For a gripper with two fingers to close on its centre, both must move by the same amount, and this part ties them together: it slides up and down the gripper's stem while a link runs from it to each finger. Its datum is the stem's axis and the line through the two link pivots, which lie 6.5 mm to either side and take M3 screws from the front; a bush 8 mm outside, which runs on the 6 mm steel stem, is pressed in from above. Over its 4.2 mm of travel it ends on a fixed block 4 mm below the pivot line, where air pressure drives it down with 27 N; 2,000 a year are needed. Behind this part passes the plate by which the right finger carries the air cylinder: the plate's front edge lies 5 mm behind the stem's axis, and with the fingers closed it spans 4.5 to 8.5 mm to the right of that axis and reaches up to 3 mm below the pivot line.

It slides, steers two links and serves as an end stop, all within a few millimetres. I mill it from 6061-T6 as a small bar with round ends, 21 mm long, 8 mm high and 10 mm deep.

The height follows from the stop: 4 mm below the pivots, the flat underside lands on the fixed block. That flat spreads the 27 N.

The bush's seat is reamed 8 mm right through and leaves 1 mm of wall in front and behind. The link threads lie 6.5 mm out, so 1 mm also remains between each M3 thread and the seat. The threads run through the full depth.

A plain rear face would have no clearance behind: it would lie 5 mm behind the stem's axis, in one plane with the edge of the cylinder's plate. Over about the last 10 mm of closing the two overlap by some 1 mm in height, and would rub or catch. So the rear face is milled back 0.5 mm from 4 mm outward on both sides of the stem's axis. That leaves 0.5 mm between it and the plate's edge, and with the fingers closed as much between the step and the plate's side; the 1 mm wall behind the bush stays.

Aluminium would wear on a steel stem, so the sliding is left to the pressed bush. Its seat is reamed in a jig, square to the pivots, so that both fingers get the same stroke.

The part in CadQuery (millimetres):

```python
"""Slider."""

import cadquery as cq

LEAD_IN = 0.3
FINGER_THICK = 10
SLIDER_PIVOT = 6.5
SLIDER_HEIGHT = 8
SLIDER_BORE = 8
RELIEF_FROM, RELIEF_DEPTH = 4, 0.5  # the rear face lies back from there outward, clear of the plate that carries the cylinder

FINGER_HALF = FINGER_THICK / 2

slider = (
    cq.Workplane("XZ")
    .slot2D(2 * SLIDER_PIVOT + SLIDER_HEIGHT, SLIDER_HEIGHT)
    .extrude(FINGER_HALF, both=True)
)

# reliefs, out past the round ends
reliefs = (
    cq.Workplane("XY", origin=(0, FINGER_HALF, 0))
    .pushPoints([(k * (RELIEF_FROM + SLIDER_PIVOT), 0) for k in (-1, 1)])
    .box(2 * SLIDER_PIVOT, 2 * RELIEF_DEPTH, 2 * SLIDER_HEIGHT)
)
slider = slider.cut(reliefs)

# link screws
slider = (
    slider.copyWorkplane(cq.Workplane("XZ", origin=(0, -FINGER_HALF, 0)))
    .pushPoints([(k * SLIDER_PIVOT, 0) for k in (-1, 1)])
    .hole(3)
)

# bush
slider = (
    slider.copyWorkplane(cq.Workplane("XY", origin=(0, 0, SLIDER_HEIGHT / 2)))
    .cskHole(SLIDER_BORE, SLIDER_BORE + 2 * LEAD_IN, 90)
)

result = slider
```
